- Outlet for the vapour of a spirit blowpipe lamp. It sets the strength of the blast.
- Needed: at least 0.75 kW from ethanol vapour (27 kJ/g) at 0.2 bar, while a 60 ml charge (47 g) lasts 20 minutes or more.
- Datum: the end face of the pipe that it fits, 3.6 mm across.
- The pipe has an M2.5 × 0.45 internal thread, 6.5 mm deep, and a 2.05 mm bore beyond.
- The user takes it out to clear it, with a small spanner.
- A flame burns just in front and below.
- Yearly need: 300, and spares.

The power asks for at least 1.7 g a minute, and the running time allows at most 47/20 = 2.35. A 0.45 mm hole passes 0.8 × 0.159 mm² × 1.87 kg/m³ × 146 m/s = 0.035 g/s, or 2.1 g a minute, which lies between.

So fine a hole should be short. A 1 mm hole is drilled from the back until its point is 0.9 mm from the front, and only the rest is 0.45 mm. That is easier to drill and to clear.

The tip is turned from brass C360. Its M2.5 thread is 5 mm long with a relief under the head, so the 3.6 mm shoulder seats on the pipe. At the relief the wall is 0.45 mm, so it is tightened lightly.

The head is 4 mm long with a 1.2 mm round nose. Two flats, 3.2 mm apart and 2 mm long, are milled behind the nose for the spanner. They are only 0.2 mm deep and hardly show.

The model, in OpenSCAD:

```openscad
// Jet tip.

$fn = 96;

PIPE_END_D = 3.6;
TIP_L = 4;
TIP_NOSE_R = 1.2;
JET_D = 0.45;
JET_L = 1.2;
// M2.5: the tip unscrews to be cleared
TIP_THREAD_D = 2.5;
TIP_PITCH = 0.45;
TIP_THREAD_L = 5;
TIP_BORE = 1;
// two shallow spanner flats behind the round nose
TIP_AF = 3.2;
TIP_FLAT_Z = 0.5;
TIP_FLAT_L = 2;
RELIEF = 2;

eps = 0.01;

// Length of a twist drill's point.
function point_length(d) = d / 2 / tan(59);

// A blind hole with its drill point, from height z upwards.
module drilled(d, depth, z) {
    translate([0, 0, z])
        rotate_extrude()
            polygon([
                [0, -eps],
                [d / 2, -eps],
                [d / 2, depth],
                [0, depth + point_length(d)]
            ]);
}

// Diameter of a thread's relief.
function root_d(d, pitch) = round((d - 1.3 * pitch) * 10) / 10;

// A threaded end below z = 0, with its relief and lead-in.
module male_thread(d, pitch, length, relief = RELIEF) {
    root_r = root_d(d, pitch) / 2;
    chamfer = d / 2 - root_r;
    rotate_extrude()
        polygon([
            [0, -length],
            [root_r, -length],
            [d / 2, -length + chamfer],
            [d / 2, -relief * pitch],
            [root_r, -relief * pitch],
            [root_r, eps],
            [0, eps]
        ]);
}

// The head of the tip, with its round nose.
module nose() {
    rotate_extrude()
        polygon(concat(
            [[0, 0], [PIPE_END_D / 2, 0]],
            [for (i = [0 : $fn / 4])
                let (a = i * 360 / $fn)
                [PIPE_END_D / 2 - TIP_NOSE_R + TIP_NOSE_R * cos(a),
                 TIP_L - TIP_NOSE_R + TIP_NOSE_R * sin(a)]],
            [[0, TIP_L]]
        ));
}

module tip() {
    difference() {
        union() {
            nose();
            male_thread(TIP_THREAD_D, TIP_PITCH, TIP_THREAD_L);
        }
        drilled(TIP_BORE, TIP_THREAD_L + TIP_L - JET_L, -TIP_THREAD_L);
    }
}

module jet() {
    cylinder(d = JET_D, h = TIP_L + eps);
}

module flats() {
    for (side = [-1, 1])
        translate([side * (TIP_AF + PIPE_END_D) / 2, 0, TIP_FLAT_Z + TIP_FLAT_L / 2])
            cube([PIPE_END_D, PIPE_END_D, TIP_FLAT_L], center = true);
}

difference() {
    tip();
    jet();
    flats();
}
```
